A tote-carrying robot rolls on swivel castors. Each rear one needs a firm seat under the thin floor of the frame, and this part is that seat. Heights are from the ground, plan sizes from the swivel axis.

- Castor: top plate 77 × 67, upper face at 100, four 8.2 holes on 61.5 × 51.5 for M8 screws.
- Frame floor: mild steel, 3 thick, underside at 108, with 9 mm holes in the same pattern. Over the right castor a clinch nut, 7.9 in diameter, stands 2 below the underside, 3 behind the swivel axis.
- Load: up to 740 N, the castor's rating, plus side forces from turning.
- A worn castor is changed from below, with no access from above.
- Damp floors, wiped and splashed.
- 600 a year.

The gap between castor and frame is 108 − 100 = 8 mm, so an 8 mm plate fills it without packing. It also supplies the thread that the frame lacks: in the 3 mm floor an M8 screw would hold by little more than two turns, here by more than six. The four holes are therefore tapped, and a castor comes off from below with one key.

Mild steel S235 welds to the frame, and is painted with it afterwards against the damp, with the threads masked. The outline of 86 × 76 stands 4.5 beyond the castor's plate all round, so the plate's whole edge has a seat, and the load spreads into the thin floor over a larger area. Corners are rounded to 8, and the middle has a 40 mm hole, which clears the nut under the floor, so that one pad serves on either side. The piece is flat, so it is laser-cut and then tapped.

The model, in build123d:

```python
"""Castor pad. z = 0 is its underside, 100 above the ground; the origin lies on the swivel axis."""

from build123d import *

PAD = (86, 76, 8)


def pair(x, y=0):
    return [(x, y), (-x, y)]


def four(x, y):
    return pair(x, -y) + pair(x, y)


def rounded(w, l, r, plane=Plane.XY, at=((0, 0),)):
    with BuildSketch(plane) as sketch:
        with Locations(*at):
            RectangleRounded(w, l, r) if r else Rectangle(w, l)
    return sketch.sketch


def discs(d, plane=Plane.XY, at=((0, 0),)):
    with BuildSketch(plane) as sketch:
        with Locations(*at):
            Circle(d / 2)
    return sketch.sketch


def cut_through(sketch):
    extrude(sketch, 1500, both=True, mode=Mode.SUBTRACT)


def drill(d, spots, plane=Plane.XY, depth=None):
    """Holes square to the plane: right through, or so deep behind it."""
    if depth:
        extrude(discs(d, plane, spots), -depth, mode=Mode.SUBTRACT)
    else:
        cut_through(discs(d, plane, spots))


CASTOR_HX = 61.5  # bolt holes apart, along the plate's length
CASTOR_HY = 51.5  # bolt holes apart, along its width

with BuildPart() as pad:
    extrude(rounded(*PAD[:2], 8), PAD[2])
    drill(40, [(0, 0)])
    drill(8, four(CASTOR_HX / 2, CASTOR_HY / 2))

result = pad.part
```
